The walking mechanism of a toy hand needs its main shaft, 100,000 a year. Measure everything from the bottom of the blind bearing at one end.

- Bearing: 2.15 mm bore, open at 3.7 mm, where the gearbox floor lies.
- Coil spring, 3.4 mm inside and 4.4 mm outside: must be seated at 4.7 mm and pushes with 7 N toward the far end.
- Loose gear, 3.15 mm bore: from 11.8 to 14.3 mm.
- Three pressed hubs, one against the other: from 14.8 to 41.8 mm. Their bores are 2.94 mm round, with one flat 0.97 mm from the axis. They must share one angle and go on from the far end.

The middle hub's sleeve runs in the second bearing, which ends at 32.5 mm. The last hub carries a crank pin whose load, 35 N at most, acts at 44 mm. Torque reaches 70 mN m at 77 rpm.

The hubs must keep one angle to each other, and the spring needs a seat, all on one thin shaft. Cold heading forms the collar and the flat without cutting, which suits 100,000 a year. C10C steel is made for it, and nickel keeps it from rusting.

The shaft is 41.6 mm long. Its first 3.7 mm are 2 mm thick and run in the blind bearing. Then comes a collar of 4.4 mm, 0.8 mm thick, which seats the spring over its full width.

Beyond it the shaft is 3 mm thick. The loose gear turns on the round part. From the first hub to the end there is one flat, 1 mm from the axis, which drives all three hubs and times them. A 0.6 mm chamfer leads them on.

The crank load bends the shaft hardest at the second bearing's end: 35 x 11.5 = 400 N mm on about 2 mm³ is 200 MPa, which this steel carries.

CAD program (FreeCAD, mm):

```python
"""Crank shaft. Its z starts at its thin end, which stands 0.2 mm off the bottom of the blind bearing: add 0.2 to get the brief's measures.
The coil spring sits on its collar. The three hubs (pawl hub, eccentric and star wheel) are pressed up its flat, one against the other."""

import FreeCAD as App
import Part
from FreeCAD import Vector

LEAD, FUNNEL = 0.3, 0.6  # chamfers of the thin end, and of the end where the hubs go on
FACE = 2.5
SHAFT_D = 2
CRANK_D = 3
CRANK_FLAT = 1
OUTPUT_X = -2.4
RATCHET_RISE = 0.5
WALK_X = OUTPUT_X + RATCHET_RISE
PAWL_X = WALK_X + FACE + RATCHET_RISE
CRANK_COLLAR = (4.4, -9.8, -9)
SHAFT_START = -13.5
CRANK_END = 28.1


def collared(collar, thin, thick, end, lead):
    """A shaft from its end in the blind bearing: thin up to its collar, and thick beyond."""
    d, near, far, end = collar[0], *(x - SHAFT_START for x in (*collar[1:], end))
    tip = Part.makeCone(thin / 2 - LEAD, thin / 2, LEAD)
    return tip.multiFuse([
        Part.makeCylinder(thin / 2, near - LEAD, Vector(0, 0, LEAD)),
        Part.makeCylinder(d / 2, far - near, Vector(0, 0, near)),
        Part.makeCylinder(thick / 2, end - lead - far, Vector(0, 0, far)),
        Part.makeCone(thick / 2, thick / 2 - lead, lead, Vector(0, 0, end - lead)),
    ]).removeSplitter()


def cut_flat(shaft, d, flat, start, end):
    return shaft.cut(Part.makeBox(d - flat, 2 * d, end - start, Vector(flat, -d, start)))


pin = collared(CRANK_COLLAR, SHAFT_D, CRANK_D, CRANK_END, FUNNEL)
pin = cut_flat(pin, CRANK_D, CRANK_FLAT, PAWL_X - SHAFT_START, CRANK_END - SHAFT_START)

result = pin
Part.show(result)
```
